The dust bin of a robot vacuum has a hinged lid in front and needs a fixed, airtight roof behind it. Positions are y to the rear of the robot's centre, x to either side, and heights from the floor. The polycarbonate bin's rim is at height 70, with an outer radius of 164.5 and sides at x ±102.5. The lid turns on 4 mm pins at y 116, height 68, from x ±77.5 to ±101.5. They lie in seats that are open upward, and the lid's rear edge must seal against the roof. Posts with screw holes end at height 62, at (±40, 150). A catch 12 mm wide rises through the roof between y 145 and 150, and a finger reaches it from the rear edge. It stands in a shaft of the bin, open at the rear, whose 1.6 mm walls rise to the rim, with their outer faces at x ±18.6 and y 138.4, and part it from the dust and the suction. Ribs above pass at height 72.4. Suction is 3,500 Pa. 50,000 a year.

Suction on about 58 cm² of roof, all but the part over the catch's shaft, is 20 N, so a 2 mm plate is enough, and it stays under the ribs by 0.4 mm. I mould it in polycarbonate like the bin, because the two are welded by ultrasound, round the rim and along the walls of the catch's shaft, to be airtight. Flat on flat doesn't weld tight reliably, so the roof's underside has a pointed ridge there, 0.5 mm high, that melts into the seam. It follows the middle of the rear rim and of the shaft's walls. At the sides it runs 0.4 mm in from the roof's edge, to pass outside the pins' seats. Only 0.75 mm of roof is left to weld there, too little for a ridge 1 mm wide, so it is 0.6 mm wide.

The bin's pin seats are open upward, so the roof closes them. A knuckle on each side comes down over the pin, with a slot 4.3 mm wide that is open below. The lid is laid in first and the roof lowered onto it, with no separate hinge pin.

A lip 1.5 mm thick hangs across the front edge, as a face for the seal behind the lid. Two 6.2 mm bosses reach down to the posts, and their 2.5 mm pilots suit a 2.9 mm screw in polycarbonate.

The catch passes through a slot of 12.6 by 5.2 mm, and a 26 mm notch at the rear lets the finger in. Both open into the shaft, so they let no air into the dust's room.

The model, in CadQuery:

```python
"""Bin top."""

import math
import cadquery as cq

DRAFT = 0.6
BIG_BOSS = 6.2
PC_PILOT = 2.5
BODY_R = 164.5
BAY_WIDE = 102.6
BIN_RIM = 70
BIN_TOP = 72
BIN_SCREWS = [(40, 150), (-40, 150)]
BIN_POST = 62
LID_HINGE, LID_PIN, LID_NECK, LID_STOP_Y = (116, 68), 4, (77.5, 10.3), 120.1
LID_PIN_X = 101.5
CATCH_HOOK = (145, 150)
CATCH_SLOT_PLAY = 0.1
RIDGE = (0.6, 0.5)  # the welding ridge: width and height
RIDGE_SIDE, RIDGE_REAR = 102.1, 163.5  # its x outside the pins' seats, and its radius along the rear rim
SHAFT_MID = (17.8, 139.2)  # x and y of the middles of the shaft's walls


def box(x0, x1, y0, y1, z0, z1):
    return cq.Workplane("XY", origin=(x0, y0, z0)).box(x1 - x0, y1 - y0, z1 - z0, centered=False)


def rib(x0, x1, y0, y1, z0, z1):
    return cq.Workplane("XY", origin=(x0, y0, z0)).rect(x1 - x0, y1 - y0, centered=False).extrude(z1 - z0, taper=DRAFT)


def post(x, y, d, z0, z1):
    high = abs(z1 - z0)
    tip = d / 2 - high * math.tan(math.radians(DRAFT))
    return cq.Solid.makeCone(d / 2, tip, high, cq.Vector(x, y, z0), cq.Vector(0, 0, z1 - z0))


def pilot(x, y, d, mouth, end):
    """A cored hole for a thread-forming screw."""
    return post(x, y, d + 0.06, mouth, end)


def pin_seat(mouth):
    y, z = LID_HINGE
    r, wide = LID_PIN / 2 + 0.15, LID_PIN / 2 + 0.25
    s = (wide - r) / (z - mouth)  # the flanks spread towards the mouth
    c = math.sqrt(1 - s**2)
    return (
        cq.Workplane("YZ", origin=(LID_NECK[0], 0, 0))
        .moveTo(y - wide * c, mouth + wide * s)
        .lineTo(y - r * c, z + r * s)
        .threePointArc((y, z + r), (y + r * c, z + r * s))
        .lineTo(y + wide * c, mouth + wide * s)
        .close()
        .extrude(LID_PIN_X + 0.25 - LID_NECK[0])
    )


def ridge(middle):
    """The section of the welding ridge. Its flanks run on a little way into the roof."""
    wide, high = RIDGE
    return [(middle - 0.55 * wide, BIN_RIM + 0.1 * high), (middle, BIN_RIM - high), (middle + 0.55 * wide, BIN_RIM + 0.1 * high)]


def ridge_along(middle, y0, y1):
    return cq.Workplane("XZ", origin=(0, y1, 0)).polyline(ridge(middle)).close().extrude(y1 - y0)


KNUCKLE_X, KNUCKLE_Y = (LID_NECK[0] + 0.3, BAY_WIDE - 2.3), LID_HINGE[0] - LID_NECK[1] + 0.2

z = LID_HINGE[1]
side = BAY_WIDE - 0.1
corner = math.sqrt(BODY_R**2 - side**2)
top = (
    cq.Workplane("XY", origin=(0, 0, BIN_RIM))
    .moveTo(-side, LID_STOP_Y)
    .lineTo(side, LID_STOP_Y)
    .lineTo(side, corner)
    .threePointArc((0, BODY_R), (-side, corner))
    .close()
    .extrude(BIN_TOP - BIN_RIM)
)

# knuckles over the lid's pins, a lip for its seal, and two bosses
front = [(KNUCKLE_Y, z - 1), (KNUCKLE_Y + 1.9, z - 1), (KNUCKLE_Y + 2, BIN_TOP), (KNUCKLE_Y + 0.9, BIN_TOP), (KNUCKLE_Y, z + 1)]
knuckle = (
    box(KNUCKLE_X[0], side, KNUCKLE_Y + 0.9, LID_STOP_Y + 1, BIN_RIM, BIN_TOP)
    .union(cq.Workplane("YZ", origin=(KNUCKLE_X[0], 0, 0)).polyline(front).close().extrude(KNUCKLE_X[1] - KNUCKLE_X[0]))
    .union(rib(KNUCKLE_X[0], KNUCKLE_X[0] + 2, KNUCKLE_Y + 1, LID_STOP_Y + 1, BIN_RIM, z - 1))
    .cut(pin_seat(z - 4))
)
top = top.union(knuckle).union(knuckle.mirror("YZ"))
top = top.union(rib(-99.8, 99.8, LID_STOP_Y, LID_STOP_Y + 1.5, BIN_RIM + 1, z - 2))
for u, v in BIN_SCREWS:
    top = top.union(post(u, v, BIG_BOSS, BIN_RIM + 1, BIN_POST))
    top = top.cut(pilot(u, v, PC_PILOT, BIN_POST, BIN_RIM + 0.6))
top = top.cut(box(-6.3, 6.3, CATCH_HOOK[0] - CATCH_SLOT_PLAY, CATCH_HOOK[1] + CATCH_SLOT_PLAY, BIN_RIM, BIN_TOP))
top = top.cut(box(-13, 13, 155, 170, BIN_RIM, BIN_TOP).edges("|Z").fillet(2))

# the welding ridge, as moulded: along the sides, round the rear to the finger's notch, and along the walls of the catch's shaft
rear = (
    cq.Workplane("XZ")
    .polyline(ridge(RIDGE_REAR))
    .close()
    .revolve(175.2 - 141.33, (0, 0, 0), (0, 1, 0))
    .rotate((0, 0, 0), (0, 0, 1), 141.33 - 90)
)
for part in (ridge_along(RIDGE_SIDE, 107, 128), rear, ridge_along(SHAFT_MID[0], SHAFT_MID[1] - 0.4, 163)):
    top = top.union(part).union(part.mirror("YZ"))
top = top.union(
    cq.Workplane("YZ", origin=(-SHAFT_MID[0] - 0.4, 0, 0))
    .polyline(ridge(SHAFT_MID[1]))
    .close()
    .extrude(2 * (SHAFT_MID[0] + 0.4))
)

result = top
```
